A cylinder rod with an M10 x 1.25 thread, 22 mm long, must push a bracket with 482 N and pull it with 415 N without ever being bent by it, and this part joins the two. The bracket has a cross groove 6 mm wide and 22 mm across, its floor 11.5 mm below the rod's axis, and behind it a 6 mm wall with a U slot 17 mm wide, round about the same axis. The joint needs 1 mm of freedom each way across the rod and about 0.5° of tilt; its position on the rod is adjusted at assembly and then locked by a 5 mm thin nut, with a spanner on the part itself. The yearly number is 600.

A round head on a neck gives the freedom asked for, and both are turned in one chucking with the thread. Free-cutting steel suits that work; the part is blackened afterwards.

- **Head:** 21 mm across, which leaves 1 mm to the groove's floor. At 5.8 mm thick it has 0.2 mm of play, and 0.2 / 21 allows about 0.5° of tilt.
- **Neck:** 15 mm, so it has 1 mm at each side and below in the 17 mm slot.
- **Length:** 17 mm. Past the head and the 6 mm wall, 5 mm of neck stays outside, and there two flats 13 mm apart take the spanner.
- **Thread:** tapped right through, so the coupling can be set along the rod before the nut locks it.

Pulling is the harder case for the faces, because the slot leaves only about 76 mm² under the head: 415 / 76 = 5.5 MPa, low for steel on steel.

The part in CadQuery (millimetres):

```python
"""Rod coupling. Rod end M10 x 1.25, locked by the rod's nut."""

import cadquery as cq

SIDES = (-1, 1)
ROD_THREAD_D = 10
GROOVE_W = 6
END_PLAY = 0.2
HEAD_D, NECK_D, COUPLING_L, FLATS, FLATS_L = 21, 15, 17, 13, 5
HEAD_T = GROOVE_W - END_PLAY

flats = (
    cq.Workplane("XY", origin=(0, 0, COUPLING_L - FLATS_L))
    .pushPoints([(s * (FLATS + NECK_D) / 2, 0) for s in SIDES])
    .rect(NECK_D, NECK_D)
    .extrude(FLATS_L)
)

result = (
    cq.Workplane("XY")
    .circle(HEAD_D / 2)
    .extrude(HEAD_T)
    .faces(">Z")
    .workplane()
    .circle(NECK_D / 2)
    .extrude(COUPLING_L - HEAD_T)
    .faces(">Z")
    .workplane()
    .hole(ROD_THREAD_D)
    .cut(flats)
)
```
